Three cables and an air hose, 6 to 8 mm thick, leave a cable chain under a moving valve box and turn up into it through a hole in its floor. They need cover on that stretch. Datum: the hole's centre on the floor's underside; x along the chain, away from its end.

- Hole: 36 mm across
- Chain: 75 mm wide and 35 mm high, hung under the floor on the same middle line; it ends at x = -60
- The box's side wall is at x = 240
- Fixed parts below: stay within 60 mm of the floor
- The box is steel sheet of 1.5 mm and is painted as a whole
- Travel at 1.1 m/s, in oil mist and dust
- 200 a year

The box's floor already makes the fourth side, so the duct is an open channel fixed under it. It is 86 mm wide and 38 mm deep, a little more than the chain, so it covers the chain's whole mouth. It starts 8 mm beyond the chain's end and stays well above the fixed parts.

The far end is closed by a wall folded up from the same floor strip. That wall is 79 mm wide, 2 mm less at each side than the space between the side walls, and stands just beyond their ends, so the three folds don't foul one another. That leaves a slot of about 4 mm open at either corner, some 200 mm past the hole: the duct covers the cables, but doesn't seal out mist and dust. The side walls run on to x = 220, and the end wall stands at x = 225, 15 mm short of the box's side.

Steel DC01 of 1.5 mm matches the box and can be welded to it in short TIG stitches, then powder-coated together with it. The sheet is laser-cut, and its edges are broken by 0.3 mm so that they don't chafe the cables.

The model, in CadQuery:

```python
"""Cable duct. Leads the cables from the traverse chain's end up into the valve box.

Here x counts from the middle of the box's width, so the centre of the floor's hole is at x = -60.
"""

import cadquery as cq

SHEET = 1.5
EDGE_BREAK = 0.3  # on the cut edges that a hand meets, where the piece is too large to tumble

BEND = 2 * SHEET  # outside radius; the inside radius is SHEET


def is_thickness(edge):
    """Whether an edge runs straight through the sheet."""
    return abs(edge.Length() - SHEET) < 0.001


channel = (
    cq.Workplane("YZ", origin=(-112, 0, 0))
    .moveTo(-43, 0)
    .vLineTo(-38 + BEND)
    .tangentArcPoint((-43 + BEND, -38), relative=False)
    .hLineTo(43 - BEND)
    .tangentArcPoint((43, -38 + BEND), relative=False)
    .vLineTo(0)
    .hLineTo(43 - SHEET)
    .vLineTo(-38 + BEND)
    .tangentArcPoint((43 - BEND, -38 + SHEET), relative=False)
    .hLineTo(-43 + BEND)
    .tangentArcPoint((-43 + SHEET, -38 + BEND), relative=False)
    .vLineTo(0)
    .close()
    .extrude(160 + 112)
)

end_flap = (
    cq.Workplane("XZ")
    .moveTo(150, -38)
    .hLineTo(165 - BEND)
    .tangentArcPoint((165, -38 + BEND), relative=False)
    .vLineTo(0)
    .hLineTo(165 - SHEET)
    .vLineTo(-38 + BEND)
    .tangentArcPoint((165 - BEND, -38 + SHEET), relative=False)
    .hLineTo(150)
    .close()
    .extrude(39.5, both=True)
)

# Chamfers the sheet's outline on both faces
result = (
    channel.union(end_flap)
    .faces()
    .filter(lambda face: any(is_thickness(edge) for edge in face.Edges()))
    .edges()
    .filter(lambda edge: not is_thickness(edge))
    .chamfer(EDGE_BREAK)
)
```
